In the arm of a camera turret a micro servo turns the camera head directly, and one part has to hold both the servo and the head's bearing. The datum is the tilt axis where it leaves the arm's flat inner wall. A 10 x 19 x 5 bearing lies flush in that wall, and screws of 2.2 mm go into it 14 mm either side of the axis, level with it. The servo's case, 22.8 x 12.2 mm, reaches 6.1 mm above the axis and the rest below. Its ears rest 8.6 mm from the wall, with screw holes 8.6 mm above and 19.2 mm below the axis. The output's 11.6 mm collar comes within 0.3 mm of the wall, and its spline plugs into the head's shaft. The servo stalls at 0.38 N m. The space is dry, and 100 a year are built.

The servo's spline fits its shaft closely, while the printed wall's screw holes may be off by a few tenths. If the screws fixed the position, the spline would run under side load. So the cradle has 3.4 mm holes for 2.2 mm screws: the spline centres it first, then the screws are tightened over washers.

The loads are small. At stall each screw takes 0.38 N m / 28 mm = 14 N. Sintered PA12 carries that, and it prints plate and posts in one piece without tooling.

The base is 2.5 mm thick. Its 16 mm hole clears the servo's collar and the bearing's turning inner ring, yet overlaps the outer ring by 1.5 mm and keeps it in its seat. Two posts rise to 8.6 mm for the ears, each 0.3 mm clear of the case. Pilot holes of 1.8 mm take the servo's 2.2 mm screws from outside.

The model, in CadQuery:

```python
"""Servo cradle. The bearing's keeper, with two posts for the tilt servo. Its holes are wide: the spline centres it, and then it is screwed tight."""

import math
import cadquery as cq

CORNERS = [(1, -1), (-1, -1), (1, 1), (-1, 1)]  # the signs of x and y at a rectangle's four corners
M3_CLEAR = 3.4
ST22_PILOT = 1.8
SHOULDER_D = 17
ARM_WALL_X = 37.2
TILT_SERVO = dict(length=22.8, width=12.2, ears=32.3, ear_t=2.5, pitch=27.8, across=0, hole=2.3, up=6.8, down=15.9, axis=6.1, collar=11.6, collar_h=4, spline=4.8, teeth=21, spline_h=3, screw=2)
TILT_SERVO_X = 48.3
CRADLE_T = 2.5
CRADLE_SCREW_Y = 14


def grid(dx, dy):
    return [(s * dx / 2, e * dy / 2) for s, e in CORNERS]


def servo_holes(servo):
    middle = servo["axis"] - servo["length"] / 2
    return sorted({(middle + x, y + 0) for x, y in grid(servo["pitch"], servo["across"])})


def keeper_plate(hole_d):
    """Lies on the arm's wall, x up, and holds a tilt bearing's outer ring."""
    screws = [(0, -CRADLE_SCREW_Y), (0, CRADLE_SCREW_Y)]
    return (
        cq.Workplane("XY")
        .slot2D(2 * CRADLE_SCREW_Y + 9, 9, 90)
        .extrude(CRADLE_T)
        .union(cq.Workplane("XY").circle(12).extrude(CRADLE_T))
        .cut(cq.Workplane("XY").pushPoints(screws).circle(hole_d / 2).extrude(CRADLE_T))
    )


holes, high = servo_holes(TILT_SERVO), TILT_SERVO_X - TILT_SERVO["ear_t"] - ARM_WALL_X

foot = (
    cq.Workplane("XY")
    .center((holes[0][0] + holes[1][0]) / 2, 0)
    .rect(TILT_SERVO["ears"] + 2, TILT_SERVO["width"] + 2)
    .extrude(CRADLE_T)
    .edges("|Z")
    .fillet(2)
)
bore = cq.Workplane("XY").circle(SHOULDER_D / 2 - 0.5).extrude(CRADLE_T)
posts = (
    cq.Workplane("XY")
    .workplane(offset=CRADLE_T - 1)
    .pushPoints([(x + math.copysign(0.4, x), y) for x, y in holes])
    .rect(5.2, TILT_SERVO["width"] - 2)
    .extrude(high - CRADLE_T + 1)
)
pilots = (
    cq.Workplane("XY")
    .workplane(offset=high)
    .pushPoints(holes)
    .circle(ST22_PILOT / 2)
    .extrude(-8)
)

result = keeper_plate(M3_CLEAR).union(foot).cut(bore).union(posts).cut(pilots)
```
